A quadcopter needs a lit face so that the pilot can see which way it points. Design the outer frame of that face, for 3,000 craft a year flown in full sun. In mm, x sideways, y aft, z up:

- The mounting plate's front is at y -53. It is 2 thick. Screws, 2 x 6, come through it from behind at (x ±16.1, z 34.2) and (±13.8, -15.6).
- Above the plate the face meets the canopy at y -44. There the canopy is 40 wide at z 45.8 and 28.4 wide at its top, z 54.2.
- A lamp board, 22 wide and 48 high, is centred on z 8 with its front at y -56.
- A milky plate, 1.1 thick, lies against the inside of your part and shows through it. The board's screw bosses, 4 across, stand on that plate at (±7.8, -3.6) and (0, 18.8) and should not be seen.

It gets bumped in bad landings.

Full sun points to ASA, and a curved shell with openings at 3,000 a year to a mould. Everything faces fore and aft, so the mould opens that way and its cavity forms the windows with no slides.

The front is part of a sphere of 115 mm radius, with a 1.4 mm wall. The frame is 40 mm wide, to run on from the canopy, and about 83 mm high. Three windows let the light out. The bars between them are about 2.8 to 4 mm wide and run over the three places where the lamp board's bosses stand. At 2.7 and 3.1 mm there, they would let up to 0.7 mm of a 4 mm boss show on each side. So each bar widens to 5 mm over its boss, which covers it with 0.5 mm to spare on each side. The milky plate's raised panes stand in the windows, so that plate's designer is asked to cut them to the same outlines, 0.15 mm smaller all round.

Four bosses, about 4 mm across, take the screws, which go about 4 mm into their 1.6 mm holes. Webs tie the upper two to the side walls. These two reach back to the mounting plate. The rear edge and the lower two bosses stop 0.3 mm short, so the upper bosses seat first and the seam can't hold the face off.

The model, in CadQuery:

```python
"""Face frame."""

import math
import cadquery as cq

PILOT_20 = 1.6
NOSE_SEAM = -44
FACE_R = 115
FACE_CENTRE = (0, 49.4, 5)
FACE_WALL = 1.4
FACE_REAR = [(3.4, -29.6), (17.2, -22.4), (19.9, 8), (20, 45.8), (14.2, 54.2)]  # half width, z at the seam
FACE_TIP, FACE_FRONT = -67, [(2.6, -28), (15.6, -21.4), (18.7, 8), (19.4, 38.6), (12.8, 49.2)]
FACE_WINDOWS = [[(4.3, 21.3), (17.2, 39.4), (12, 48.2)],  # the bars between them are 5 wide over the lamp board's bosses
                [(4.8, 9.3), (10.2, -2.8), (12.4, -11.8), (15.1, 2), (16.3, 16), (16.2, 31), (3.7, 16.3)],
                [(2.2, -24), (10.9, -17.6), (5.4, -4.4), (3, 5.8)]]
FACE_SCREWS = [(-16.1, 34.2), (16.1, 34.2), (-13.8, -15.6), (13.8, -15.6)]
NOSE_Y = -53  # front of the nose plate


def across(y):
    """The plane at y, with the sketch's axes along x and z; its normal points forward."""
    return cq.Workplane("XZ", origin=(0, y, 0))


def symmetric(half, radius, grow=0.0):
    """A polygon from the right half of an outline, listed from the bottom up, grown all round and with its corners rounded."""
    points = [cq.Vector(x, y) for x, y in half + [(-x, y) for x, y in reversed(half)]]
    moved = []
    for a, b, c in zip(points[-1:] + points[:-1], points, points[1:] + points[:1]):
        m, n = (way.normalized().cross(cq.Vector(0, 0, 1)) for way in (b - a, c - b))
        moved.append(b + (m + n) * (grow / (1 + m.dot(n))))
    return cq.Sketch().face(cq.Wire.makePolygon(moved, close=True)).vertices().fillet(radius).reset()


def face_ball(depth):
    """The face is part of a sphere; this is what lies behind it at a depth."""
    return cq.Workplane(origin=FACE_CENTRE).sphere(FACE_R - depth)


def face_hood(wall=0.0):
    rear = symmetric(FACE_REAR, 2.2 - wall, -wall)
    front = symmetric(FACE_FRONT, 2.2 - wall, -wall)
    return (
        across(NOSE_SEAM)
        .placeSketch(rear, front.moved(cq.Location(cq.Vector(0, 0, NOSE_SEAM - FACE_TIP))))
        .loft(ruled=True)
        .intersect(face_ball(wall))
    )


def face_edge():
    """The rear edge of the face frame from the chin up, as y and z."""
    return [(NOSE_Y - 0.3, -35), (NOSE_Y - 0.3, 17), (NOSE_SEAM - 0.3, 33), (NOSE_SEAM - 0.3, 60)]


def face_panes():
    return across(NOSE_Y).placeSketch(*[symmetric(window, 0.4) for window in FACE_WINDOWS]).extrude(15)


def face_room():
    boss = cq.Solid.makeCone(1.9, 2.1, 14)
    bosses = across(NOSE_Y).pushPoints(FACE_SCREWS).eachpoint(lambda loc: boss.moved(loc), True)
    webs = (  # webs from the upper bosses to the wall
        across(NOSE_Y - 14)
        .pushPoints([(x + math.copysign(2.4, x), z) for x, z in FACE_SCREWS[:2]])
        .rect(4, 3.4)
        .extrude(-13.7, taper=0.7)
    )
    pilots = across(NOSE_Y).pushPoints(FACE_SCREWS).circle(PILOT_20 / 2).extrude(5.2)
    return face_hood(FACE_WALL).cut(bosses).cut(webs).union(pilots)


def make_face_frame():
    windows = face_panes().cut(face_ball(FACE_WALL + 0.05))
    behind = cq.Workplane("YZ").polyline(face_edge() + [(-30, 60), (-30, -35)]).close().extrude(30, both=True)
    return face_hood().cut(behind).cut(face_room()).cut(windows)


result = make_face_frame()
```
